A satellite antenna of 48 g, with a flat round base 72 mm across, has to sit level on top of a helicopter's tail fairing, and something must fill the space between them. Where the antenna's centre goes, the fairing's ridge slopes down by about 0.9° towards the tail, and its skin falls by about 1.2 mm at 11 mm to either side; a glued seam between two thin plastic halves runs along the ridge, and neither half should be drilled. It lives outdoors in engine vibration and spray mist, and 60 are wanted each year.

The upper side must be flat and level, and the lower side must follow a skin that curves from side to side and slopes towards the tail. Printing in PA12 powder gives both at once, without a tool, which suits 60 a year.

The top is a disc 60 mm across, a little smaller than the antenna's base, so it stays hidden while leaving a wide area for glue. It is 2.5 mm thick at the rim and thickens to 4 mm in the middle, where it joins the foot.

The foot is 48 mm long and 22 wide with rounded corners. Its underside is cut to the fairing's shape with 0.18 mm for glue. It lies across the seam and is bonded to both halves, so it needs no holes and also ties the halves together there.

CAD program (CadQuery, mm):

```python
"""Antenna bracket, drawn where it sits on the helicopter: x runs from the rotor mast towards the tail, and z up from the ground.
The antenna's centre is at x = 317, y = 0, and its base at z = 591."""

import math
import cadquery as cq

X = cq.Vector(1, 0, 0)
Z = cq.Vector(0, 0, 1)
ANTENNA_X = 317
ANTENNA_Z = 591
SHELL_DRAFT = 4
GLUE_GAP = 0.18  # in the shells' seams, and under what is bonded to them
FAIRING = [
    (100, 42, 481, 587, 545, 3, 3, 0), (300, 37, 486, 584, 547, 2.6, 2.8, 0), (500, 31, 492, 581, 549, 2.4, 2.7, 0),
    (750, 25, 506, 578, 551, 2.4, 2.7, 0), (1040, 20.5, 520, 575, 553, 2.6, 3, 0)]


def sin(degrees):
    return math.sin(math.radians(degrees))


def cos(degrees):
    return math.cos(math.radians(degrees))


def tan(degrees):
    return math.tan(math.radians(degrees))


def row_at(rows, along):
    """The row at a share of the way from the first to the last, on curves that never overshoot the given rows."""
    steps = [math.hypot(b[0] - a[0], max(abs(v - u) for u, v in zip(a[1:4], b[1:4]))) for a, b in zip(rows, rows[1:])]
    rates = [[(v - u) / h for u, v in zip(a, b)] for a, b, h in zip(rows, rows[1:], steps)]
    slopes = [rates[0], *([2 * p * q / (p + q) if p * q > 0 else 0 for p, q in zip(a, b)] for a, b in zip(rates, rates[1:])), rates[-1]]
    s, k = along * sum(steps), 0
    while k < len(steps) - 1 and s > steps[k]:
        s, k = s - steps[k], k + 1
    t, h = s / steps[k], steps[k]
    return [(1 + 2 * t) * (1 - t) ** 2 * a + t * (1 - t) ** 2 * h * p + t * t * (3 - 2 * t) * b + t * t * (t - 1) * h * q for a, b, p, q in zip(rows[k], rows[k + 1], slopes[k], slopes[k + 1])]


def rib(row, count=20):
    """Evenly spaced points on the right half of a section, from the keel to the ridge."""
    x, half, low, high, waist, under, over, lean = row
    fine = []
    for k in range(601):
        t = 180 * (k / 600 - 0.5)
        n, reach = (over, high - waist) if t > 0 else (under, low - waist)
        rise = abs(sin(t)) ** (2 / n)
        y = half * max(cos(t), 0) ** (2 / n) * (1 - lean * rise ** 2 * (t > 0)) * (0 < k < 600)
        fine.append((y, waist + rise * (reach - math.copysign(y * tan(SHELL_DRAFT), reach))))
    run = [0]
    for a, b in zip(fine, fine[1:]):
        run.append(run[-1] + math.dist(a, b))
    fine = [cq.Vector(x, *p) for p in fine]
    points, i = [fine[0]], 0
    for k in range(1, count):
        s = run[-1] * k / count
        while run[i + 1] <= s:
            i += 1
        points.append(fine[i] + (fine[i + 1] - fine[i]) * ((s - run[i]) / (run[i + 1] - run[i])))
    return [*points, fine[-1]]


def hull(rows, count, inset, past):
    """The right half of a shell's body, so far inside its skin and reaching so far past the seam."""
    ribs, wires = [rib(row_at(rows, k / (count - 1))) for k in range(count)], []
    ends = [cq.Vector(0, 1, tan(SHELL_DRAFT)), cq.Vector(0, -1, tan(SHELL_DRAFT))]
    for k, points in enumerate(ribs):
        last = len(points) - 1
        moved = []
        for j, point in enumerate(points):
            if j in (0, last):
                inward = Z * (1 if j == 0 else -1)
            else:
                across = (points[j + 1] - points[j - 1]).normalized()
                inward = cq.Vector(0, -across.z, across.y)
            ahead = ribs[min(k + 1, count - 1)][j] - ribs[max(k - 1, 0)][j]
            moved.append(point + inward * (inset * math.hypot(1, ahead.dot(inward) / ahead.x)) + X * (inset * (k == 0)))
        step = (points[1] - points[0]).Length
        skin = cq.Edge.makeSpline(moved, tangents=[way.normalized() * step for way in ends], parameters=list(range(last + 1)), scale=False)
        keel, ridge = moved[0] - ends[0] * past, moved[-1] + ends[1] * past
        skirt = [(moved[-1], ridge), (ridge, keel), (keel, moved[0])]
        wires.append(cq.Wire.assembleEdges([skin] + [cq.Edge.makeLine(*pair) for pair in skirt]))
    return cq.Solid.makeLoft(wires)


foot = (
    cq.Workplane("XY", origin=(ANTENNA_X, 0, ANTENNA_Z - 14))
    .rect(48, 22)
    .extrude(11)
    .edges("|Z")
    .fillet(5)
)
plate = (
    cq.Workplane("XZ", origin=(ANTENNA_X, 0, ANTENNA_Z))
    .polyline([(0, -4), (10, -4), (30, -2.5), (30, 0), (0, 0)])
    .close()
    .revolve(360, (0, 0), (0, 1))
)

# Cuts the foot to the fairing's skin, with room for the glue.
half = hull(FAIRING, 12, -GLUE_GAP, 2)
bracket = foot.union(plate).cut(half).cut(half.mirror("XZ"))

result = bracket
```
